A toy shooter's pump hangs on two long side bars, and this is one of them. Measured forward from its rear pivot pin, a second pivot pin drives the firing lever at 63.5 mm, the foregrip's connectors snap in at 152.4 and 177.8 mm, and its side panel is pinned at 139.7 and 190.5 mm. All sit on one line and use snap legs for 4.2 mm holes through 6.1 mm, with 5.0 × 1.0 mm seats at both faces. The pivot pins are tight in this bar and turn in the parts inboard of it, which run 0.25 mm away. The child pulls at 165 mm: 67 N along the bar and up to 8 N across it, all of which may fall on one side. It gets knocked in play. Yearly need: 200,000.

All the points lie on one line at multiples of 12.7 mm, so the bar is a single row of sixteen holes, with one more at mid-length. It is 202.9 mm long, 12.4 mm wide and 6.1 mm thick, with round ends.

Strength is no problem. The pull spreads over two rims of 1.2 × 6.1 mm, which is 67 / 14.6 = 4.6 MPa. The 8 N across it acts 102 mm ahead of the lever's pin and adds about 13 MPa. Knocks matter more on rims this thin, so the material is PC, which is tougher than ABS.

Coring from both faces leaves a 1.7 mm web, with ribs along the row and a 7.1 mm boss round each hole. The mould parts through the web and needs no slides. The pockets and the small notches in the rims have 1° of draft, like the bar's outline. Straight, the pockets' walls would drag on the mould for 2.2 mm, and the notches for 3.05 mm each way from the parting. The draft thickens rims, ribs and bosses by 0.04 mm a side at the web and narrows the notches by 0.05 mm a side at the parting. The bosses and rims end flush at each face, so the bar has flat sides toward the parts that swing past it.

CAD program (build123d, mm):

```python
"""Pump beam."""

from functools import cache
from itertools import combinations
from math import atan2, cos, degrees, radians, sin
from build123d import *

PITCH = 12.7
LAYER = PITCH / 2
GAP = 0.25  # play between two layers
THICK = LAYER - GAP
EDGE = 6.2  # from a hole to the rim
HOLE_D = 4.2
SEAT_D, SEAT_H = 5.0, 1.0  # takes a pin's bead or collar
BOSS_D = 7.1
BEAM_WALL = 1.2  # rim and ribs of a beam
WEB = 1.7
NOTCH = 0.8
DRAFT = 1.0
PUMP_HOLES = 16


def polar(length, angle):
    return Vector(length * cos(radians(angle)), length * sin(radians(angle)))


def heading(way):
    return degrees(atan2(way.Y, way.X))


def drafted(sketch, start, end, angle=DRAFT):
    """The sketch, drawn at height start, narrowing toward height end."""
    base = Plane((0, 0, start), z_dir=(0, 0, end - start))
    with BuildPart() as body:
        extrude(Pos(0, 0, start) * sketch, abs(end - start), dir=base.z_dir)
        draft([face for face in body.faces() if abs(face.normal_at().Z) < 0.5], base, angle)
    return body.part


def bars(lines, width):
    """A strip of that width along each line."""
    with BuildSketch() as strips:
        add([Pos((a + b) / 2) * Rot(0, 0, heading(b - a)) * Face.make_rect((b - a).length, width) for a, b in lines])
    return strips.sketch


@cache
def pin_hole(seats=(-1, 1)):
    """The room of a hole through one layer, centred on z = 0, with a seat at each face."""
    with BuildPart() as room:
        Cylinder(HOLE_D / 2, LAYER + 1)
        with Locations(*[(0, 0, side * THICK / 2) for side in seats]):
            Cylinder(SEAT_D / 2, 2 * SEAT_H)
    return room.part


def ribbed_beam(outline, holes, centres, notches):
    """A beam cored from both faces. Ribs join neighbouring holes, and run diagonally to centre holes and notches."""
    nodes = [*centres, *(notch.position for notch in notches)]
    ribs = [(a, b) for a, b in combinations(holes, 2) if (a - b).length < 1.01 * PITCH]
    ribs += [(a, b) for a in holes for b in nodes if (a - b).length < 0.72 * PITCH]
    with BuildSketch() as pockets:
        add(outline)
        offset(amount=-BEAM_WALL, kind=Kind.INTERSECTION)
        add(bars(ribs, BEAM_WALL), mode=Mode.SUBTRACT)
        with Locations(*holes, *centres):
            Circle(BOSS_D / 2, mode=Mode.SUBTRACT)
        with Locations(*notches):
            Circle(NOTCH + BEAM_WALL, mode=Mode.SUBTRACT)
    cores = [face for face in pockets.faces() if face.area > 2.5]
    with BuildSketch() as nicks:
        with Locations(*notches):
            RegularPolygon(NOTCH, 4)
    with BuildPart() as beam:
        add([drafted(outline, 0, side * THICK / 2) for side in (-1, 1)])
        # notches narrow from each face to the parting, and pockets to the web, so that they leave the mould freely
        add([drafted(face, side * THICK / 2, 0) for face in nicks.faces() for side in (-1, 1)], mode=Mode.SUBTRACT)
        add([drafted(face, side * THICK / 2, side * WEB / 2) for face in cores for side in (-1, 1)], mode=Mode.SUBTRACT)
        with Locations(*holes, *centres):
            add(pin_hole(), mode=Mode.SUBTRACT)
    return beam.part


def notches_along(path):
    """A notch between each two holes, in the rim to the right of the path."""
    return [Pos((a + b) / 2 + polar(EDGE, heading(b - a) - 90)) * Rot(0, 0, heading(b - a)) for a, b in zip(path, path[1:])]


def row(count, start=Vector(), angle=0):
    return [start + polar(k * PITCH, angle) for k in range(count)]


def narrow_beam(holes, corners, centres=()):
    with BuildSketch() as outline:
        for a, b in zip(corners, corners[1:]):
            with Locations((a + b) / 2):
                SlotCenterToCenter((b - a).length, 2 * EDGE, rotation=heading(b - a))
    return ribbed_beam(outline.sketch, holes, centres, notches_along(holes) + notches_along(holes[::-1]))


count = PUMP_HOLES

holes = row(count)

result = narrow_beam(holes, [holes[0], holes[-1]], [] if count % 2 else [holes[-1] / 2])
```
